A caster's wheel turns on a steel sleeve between the two legs of a fork. This part passes through all of them and ties the legs together.

- Legs: 1.9 mm thick, outer faces 28.8 mm apart, with 6.2 mm holes in line.
- Sleeve: 25 mm long, 6.2 mm bore, between the legs. It must be clamped tight and not turn.
- Wheel hub: 24 mm long, centred on the sleeve.
- Load: up to 980 N from the wheel, shared by both legs.
- It is fitted from one side after the legs are closed, and the joint must never loosen.
- 400,000 a year, dry indoor use.

A rivet clamps legs and sleeve in one stroke and can't unscrew. This one is cold headed from C10C wire, zinc plated and left soft for setting.

The shank is 6 mm. As a beam on its own between the legs' middles it would see 980 × (26.9 / 4 − 24 / 8) = 3,650 N·mm, or 172 MPa; the clamped sleeve shares this. Shear is only 490 / 28.3 = 17 MPa.

The head is 10 mm across and 2 mm high. The other end has a 4 mm hollow, so that its thin wall can be rolled outward to an 8.4 mm bead. This takes less force than upsetting solid wire, which spares the sleeve. The hollow ends 2 mm inside the leg's outer face, about level with the inner face, so the shank is practically solid where it is sheared.

CAD program (CadQuery, mm):

```python
"""Axle. As riveted. Origin: midway between the legs; the rolled tail points to +z."""

import cadquery as cq

SHEET_T = 1.9  # the fork's legs: 14 gauge
HUB_L = 24
SIDE_PLAY = 1
SLEEVE_L = HUB_L + SIDE_PLAY
AXLE_D, AXLE_HEAD_D, AXLE_HEAD_H, CORNER_R = 6, 10, 2, 1
TAIL_BORE, TAIL_DEPTH, TAIL_CONE, ROLL_D = 4, 1, 1, 8.4
FORK_W = SLEEVE_L + 2 * SHEET_T

end, bead = FORK_W / 2, (ROLL_D - TAIL_BORE) / 4
axle = (
    cq.Workplane("XZ")
    .moveTo(ROLL_D / 2, end)
    .lineTo(AXLE_D / 2, end)
    .lineTo(AXLE_D / 2, -end)
    .lineTo(AXLE_HEAD_D / 2, -end)
    .lineTo(AXLE_HEAD_D / 2, -end - AXLE_HEAD_H + CORNER_R)
    .tangentArcPoint((AXLE_HEAD_D / 2 - CORNER_R, -end - AXLE_HEAD_H), relative=False)
    .lineTo(0, -end - AXLE_HEAD_H)
    .lineTo(0, end - TAIL_DEPTH - TAIL_CONE)
    .lineTo(TAIL_BORE / 2, end - TAIL_DEPTH)
    .lineTo(TAIL_BORE / 2, end)
    .threePointArc((TAIL_BORE / 2 + bead, end + bead), (ROLL_D / 2, end))
    .close()
    .revolve(360, (0, 0, 0), (0, 1, 0))
)

result = axle
```
